- A bright ring that frames the raised boss on top of a pool cleaner. It is there for looks only.
- Seat, and datum: the boss's flat shoulder, a long oval of 60 x 128 mm.
- Inside the ring an island rises 3.2 mm from the shoulder. It measures 49.8 x 117.8 mm at its foot and narrows by 0.8 mm toward its top. Its sides are straight, and each end is rounded over 25 mm, fuller than a half circle: at 45 degrees it stands 0.9 mm outside one. The shoulder's ends have the same shape, over 30 mm.
- No load but hands, and other robots stacked against it in the shop.
- Chlorinated water and strong sun; it must stay bright.
- 20,000 a year.

A metal ring in this shape would need forming and polishing. Moulded ABS takes chrome well, so I mould the ring and plate it with about 45 micrometres: 20 of copper, 25 of nickel in two layers, and a thin coat of chrome on top. Half as much would do indoors, but chlorinated water pits thin nickel.

Inside, it clears the island's foot by about 0.2 mm all round. That centres the ring and leaves room for the plating. The inner wall opens slightly upward, so the mould lets go of it.

The base is about 5.5 mm wide, enough for a line of glue on the shoulder. It overhangs the shoulder's edge by 0.6 mm and so hides the joint from above. The ring stands 3.5 mm high, 0.3 mm above the island, and catches the light along its whole inner edge.

The outer side curves in to a flat top 2.4 mm wide. The underside is flat, and the mould parts there, where the line can't be seen.

The part in CadQuery (millimetres):

```python
"""Trim."""

import cadquery as cq

HUMP_HALF = 30
HUMP_L = 64
TRIM_W, TRIM_H = 5, 3.5
FULL = 0.62


def stadium(z, inset):
    """A closed, symmetric outline with full, rounded ends."""
    half, length = HUMP_HALF - inset, HUMP_L - inset
    y, f = length - half, half * FULL
    return (
        cq.Workplane("XY", origin=(0, 0, z))
        .moveTo(0, -length)
        .bezier([(f, -length), (half, -y - f), (half, -y)], includeCurrent=True)
        .lineTo(half, y)
        .bezier([(half, y + f), (f, length), (0, length)], includeCurrent=True)
        .bezier([(-f, length), (-half, y + f), (-half, y)], includeCurrent=True)
        .lineTo(-half, -y)
        .bezier([(-half, -y - f), (-f, -length), (0, -length)], includeCurrent=True)
        .close()
        .val()
    )


body = cq.Solid.makeLoft([stadium(z, inset) for z, inset in ((0, -0.6), (1.4, -0.4), (2.7, 0.5), (TRIM_H, 2.4))])
opening = cq.Solid.makeLoft([stadium(-1, TRIM_W), stadium(TRIM_H + 1, TRIM_W - 0.3)], True)

result = cq.Workplane(obj=body).cut(cq.Workplane(obj=opening))
```
